In a toy robot with sliding feet, one leg must swing forward exactly as far as the other swings back. This part couples the thighs, under the hips. Datum: a vertical pivot pin in the middle.

- Pin: 3 mm, with 3.8 mm of free height between its head and the block above.
- Each thigh has an upright slot, 4.7 mm wide, 9.5 mm below the hip axis. It starts 17.7 mm from the pin and is open to 23 mm.
- The thighs swing ±10°, so the slots move ±1.65 mm fore and aft, tilt, and rise slightly.
- From 9 to 18 mm out, the way through the pelvis is 4.2 mm high and ends 4.4 mm behind the pin's axis.
- Load: 15 N at one foot, 107 mm below the hip, with the other leg held.
- 200,000 a year, dry.

The load settles the material. At the slot, 15 N x 107 / 9.5 gives 169 N on each end. I put the contact 19.5 mm from the pin, 1.8 mm inside the slots' mouths. The arm tapers from 9 mm at the hub to 2.8 mm at the tip and is 3.6 mm thick. Bending is then nearly even along it, with a peak of about 79 MPa near 12 mm out. ABS yields at 42 and acetal at about 65, so I mould it in nylon with 30% glass, gated at one end so that the fibres lie along the arm.

Each end is a 4.6 mm ball, because the slots tilt and rise as they move. It has 0.1 mm of play, so little of the stride is lost. The taper also keeps the swinging arm inside the pelvis's opening. The bore is 3.1 mm, with a lead-in for the pin, and 0.2 mm of the free height remains as play.

CAD program (CadQuery, mm):

```python
"""Rocker. A ball at each end lies in a slot of a thigh, so the legs swing in opposite senses."""

import cadquery as cq

LEAD_IN = 0.4

PIN_PLAY = 0.1
ROCKER_ARM = 19.5
ROCKER_BALL_D = 4.6
ROCKER_HUB_D = 9
ROCKER_T = 3.6
ROCKER_PIN_D = 3

outline = [
    (1.5, -ROCKER_HUB_D / 2),
    (ROCKER_ARM - 1, -1.4),
    (ROCKER_ARM - 1, 1.4),
    (1.5, ROCKER_HUB_D / 2),
    (-1.5, ROCKER_HUB_D / 2),
    (1 - ROCKER_ARM, 1.4),
    (1 - ROCKER_ARM, -1.4),
    (-1.5, -ROCKER_HUB_D / 2),
]

rocker = (
    cq.Workplane("XY")
    .polyline(outline)
    .close()
    .extrude(ROCKER_T / 2, both=True, taper=1)
    .faces(">Z")
    .workplane(origin=(0, 0, 0))
    .hole(ROCKER_PIN_D + PIN_PLAY)
    .faces("<Z")
    .edges("%CIRCLE")
    .chamfer(LEAD_IN)
)

balls = (
    cq.Workplane("XY")
    .pushPoints([(ROCKER_ARM, 0), (-ROCKER_ARM, 0)])
    .sphere(ROCKER_BALL_D / 2)
)

result = rocker.union(balls)
```
